- Guides the hand-moved slide of a bearing heater sideways over 440 mm of travel. It must run without oil and spare the steel rail.
- Datum: the rear roller's axis, where it meets the flat of the cast cheek.
- Cheek: M4 threads 28 and 57 mm ahead, 0.2 mm lower. The flat gives room from 18 mm behind to 99.5 mm ahead, 39 mm high about the datum.
- Rollers: 26 mm across, at 0 and, 0.4 mm lower, 85 mm ahead, standing 1.75 to 9.75 mm off the flat. Eccentric axles shift them for height.
- Rail: two lips, each 4.3 mm wide, run 13.2 to 17.5 mm above and below its middle line. Their faces lie 5.25 mm off the flat. From the rear roller to the front one the middle line falls by up to 0.8 mm, from 0.2 mm above the datum to 0.6 mm below. Over 55 mm of its length the upper lip is cut back to 1.8 mm, and this stretch passes the part on every stroke.
- A shim, nominally 1 mm, goes behind the part to set 0.15 to 0.3 mm of play.
- A spring plunger on the opposite side presses the rail against this part with up to 80 N.
- 400 a year.

The rail rubs here on every stroke, so the plate is acetal, which slides dry on steel. It is laser-cut from 4 mm sheet and then countersunk. With the 1 mm shim it fills 5 of the 5.25 mm between cheek and rail, which leaves 0.25 mm of play.

At 116 × 38 mm it covers both lips with about 1 mm to spare above and below. The rollers stand in the same depth as the plate, so each end has an open slot 29 mm wide. That leaves at least 1.3 mm round a roller in its middle setting, for the height adjustment. The 4.5 mm tines carry the guiding on past the rollers.

Between the slots, 56 mm of full plate remains. On the two lips there, with the upper one at its narrowest, 80 N / ((4.3 + 1.8) × 56 mm²) is 0.23 MPa, which is little for acetal. Two countersinks keep the M4 heads flush with the rubbing face.

The model, in FreeCAD:

```python
"""Near guide plate, in the machine's coordinates.

The brief's datum is at x = -80, y = -51.25, z = 397.2; x points ahead, y off the flat toward the rail, z up.
"""

import FreeCAD as App
import Part
from FreeCAD import Vector

NEAR, FAR = -1, 1
SIDES = (NEAR, FAR)
CLEARANCE = {3: 3.4, 4: 4.5, 5: 5.5, 6: 6.6, 8: 9}
COUNTERSINK = 2.24  # ISO 10642 head, in diameters
TRACK_Z = 397
ROLLER_D = 26
ROLLER_X = (-80, 5)  # the front pair carries the rails and the rear pair holds them down; past 260 of travel they change roles
CHANNEL_Y = 51.25
ECCENTRIC = 1  # drawn in the middle of its range
GUIDE_X0, GUIDE_X1, GUIDE_H, GUIDE_T, SHIM_T = -97, 19, 38, 4, 1
GUIDE_Y = CHANNEL_Y - SHIM_T - GUIDE_T
GUIDE_SCREW_X = (-52, -23)

INWARD = Vector(0, 1, 0)
OUTWARD = Vector(0, -1, 0)
outer_y = -GUIDE_Y - GUIDE_T


def fork(x, way):
    """The room round a roller, open to the plate's end on that side."""
    width = ROLLER_D + 2 * ECCENTRIC + 1
    y = outer_y - 1
    depth = GUIDE_T + 2
    end = Part.makeCylinder(width / 2, depth, Vector(x, y, TRACK_Z), INWARD)
    corner = Vector(min(x, x + way * ROLLER_D), y, TRACK_Z - width / 2)
    return end.fuse(Part.makeBox(ROLLER_D, depth, width, corner))


def screw_hole(x):
    """A countersunk hole, its head flush with the plate's inner face."""
    hole_r = CLEARANCE[4] / 2
    head_r = 4 * COUNTERSINK / 2
    hole = Part.makeCylinder(hole_r, GUIDE_T + 2, Vector(x, outer_y - 1, TRACK_Z), INWARD)
    # a 90 degree head is as deep as its radius shrinks
    head = Part.makeCone(head_r, hole_r, head_r - hole_r, Vector(x, -GUIDE_Y, TRACK_Z), OUTWARD)
    return hole.fuse(head)


# About the track's middle, with a fork round each roller.
plate = Part.makeBox(GUIDE_X1 - GUIDE_X0, GUIDE_T, GUIDE_H,
                     Vector(GUIDE_X0, outer_y, TRACK_Z - GUIDE_H / 2))
corners = [e for e in plate.Edges if abs(e.Length - GUIDE_T) < 1e-6]
plate = plate.makeFillet(2, corners)
for x, way in zip(ROLLER_X, SIDES):
    plate = plate.cut(fork(x, way))

for x in GUIDE_SCREW_X:
    plate = plate.cut(screw_hole(x))

result = plate.removeSplitter()
Part.show(result)
```
